Under the carriage of a ceiling-hung X-ray tube we want an even glow that shows where the column is. Please design the light-spreading panel.

It lies against the flat underside of a plastic cover, 574 mm wide (x) and 712 mm long (y, from −457 to +255). Zero is the axis of the column, which passes through: eight-sided, 236 mm across the flats that face x and y, and 269 mm across the four slanting ones. The cover's light opening runs from x −249 to +249 and y −427 to +225, with LED strips beside its long edges. Six M6 screws come up through panel and cover at x ±264, y −380, −100 and +180.

A trim ring of 2.1 kg hangs from the panel on four M4 screws at x ±150, y ±130. Normal room temperature, wiped with disinfectant. We build 120 systems a year.

The panel has to pass light, stay flat and hold a 21 N ring. I use 4 mm opal acrylic cut by laser, which also leaves clean edges and needs no tool at this volume. Clear sheet wouldn't spread the light.

The laser leaves stress in the edges, though, and alcohol in a disinfectant can then crack them, also at the holes that carry the ring. So each panel is annealed after cutting, before it is fitted: two hours at 80 °C, lying flat, then slow cooling in the oven. The shop needs an oven that takes the whole panel. A note in the model below calls for this.

It measures 562 × 700 mm with 62 mm corners, 6 mm inside the cover's edge all round. It overlaps the light opening by 32 mm at the sides and 24 mm at the ends, so the screws sit in supported material.

The middle opening follows the column's eight sides at 4 mm distance. The ring below hides that edge.

Acrylic grows about 0.07 mm per metre and degree. Over the 770 mm diagonal between the outer screws, 10 °C makes 0.54 mm, or 0.27 mm at each end. The 6.6 mm holes leave 0.3 mm round an M6 screw. Wide soft washers under the heads would let the panel slide and spread the clamping, so that it doesn't crack at the holes.

The model, in build123d:

```python
"""Diffuser."""

import math
from build123d import *

X, Y, Z = Vector(1, 0, 0), Vector(0, 1, 0), Vector(0, 0, 1)
CUT = Mode.SUBTRACT
CLEAR = {3: 3.4, 4: 4.5, 5: 5.5, 6: 6.6, 8: 9, 10: 11, 12: 13.5}  # ISO 273 medium
COVER_FLOOR = (287, -457, 255)
COVER_R = 68
PILLARS = [(x, y) for x in (-264, 264) for y in (-380, -100, 180)]
DIFFUSER_T = 4  # opal acrylic; after laser cutting, annealed flat for 2 hours at 80 degrees C and cooled slowly, against cracks from disinfectant
COLLAR_SCREWS = [(x, y) for x in (-150, 150) for y in (-130, 130)]
SECTIONS = [(118, 72), (100, 61), (82, 49), (64, 37), (46, 25)]


def at(point, z_dir=Z, x_dir=None):
    """A place at point, with its z along z_dir."""
    z_dir = Vector(z_dir).normalized()
    return Location(Plane(Vector(point), x_dir or (Y if abs(z_dir.X) > 0.9 else X), z_dir))


def lifted(points, z):
    return [(*p, z) for p in points]


def oblong(u0, u1, v0, v1, r=0):
    return [(u0, v0, r), (u1, v0, r), (u1, v1, r), (u0, v1, r)]


def octagon(a, b, r=4):
    return [(a, -b, r), (a, b, r), (b, a, r), (-b, a, r), (-a, b, r), (-a, -b, r), (-b, -a, r), (b, -a, r)]


def inset(corners, by):
    """A counter-clockwise outline moved inward."""
    moved = []
    for before, here, after in zip(corners[-1:] + corners[:-1], corners, corners[1:] + corners[:1]):
        a, b = (Vector(*here[:2]) - Vector(*before[:2])).normalized(), (Vector(*after[:2]) - Vector(*here[:2])).normalized()
        shift = Z.cross(a + b) * (by / (1 + a.dot(b)))
        moved.append((here[0] + shift.X, here[1] + shift.Y, here[2] and max(here[2] - math.copysign(1, a.cross(b).Z) * by, 0.5)))
    return moved


def sketch(plane, corners):
    """An outline through corners (u, v) or (u, v, radius)."""
    with BuildSketch(plane) as outline:
        with BuildLine():
            Polyline(*[c[:2] for c in corners], close=True)
        make_face()
        for radius in {c[2] for c in corners if len(c) > 2 and c[2]}:
            spots = [c[:2] for c in corners if len(c) > 2 and c[2] == radius]
            fillet([v for v in outline.vertices() if any(math.dist((v.X, v.Y), s) < 1e-4 for s in spots)], radius)
    return outline.sketch


def prism(plane, corners, start, end, mode=Mode.ADD):
    extrude(sketch(plane.offset(start), corners), amount=end - start, dir=plane.z_dir, mode=mode)


def rods(d, points, way, length, mode=Mode.ADD):
    with Locations(*[at(p, way) for p in points]):
        Cylinder(d / 2, length, align=(Align.CENTER, Align.CENTER, Align.MIN), mode=mode)


def holes(d, points, way, depth):
    rods(d, points, way, depth, CUT)


with BuildPart() as part:
    prism(Plane.XY, inset(oblong(-COVER_FLOOR[0], COVER_FLOOR[0], *COVER_FLOOR[1:], COVER_R), 6), 0, DIFFUSER_T)
    prism(Plane.XY, inset(octagon(*SECTIONS[0]), -4), 0, DIFFUSER_T, CUT)
    holes(CLEAR[6], lifted(PILLARS, 0), Z, DIFFUSER_T)
    holes(CLEAR[4], lifted(COLLAR_SCREWS, 0), Z, DIFFUSER_T)

result = part.part
```
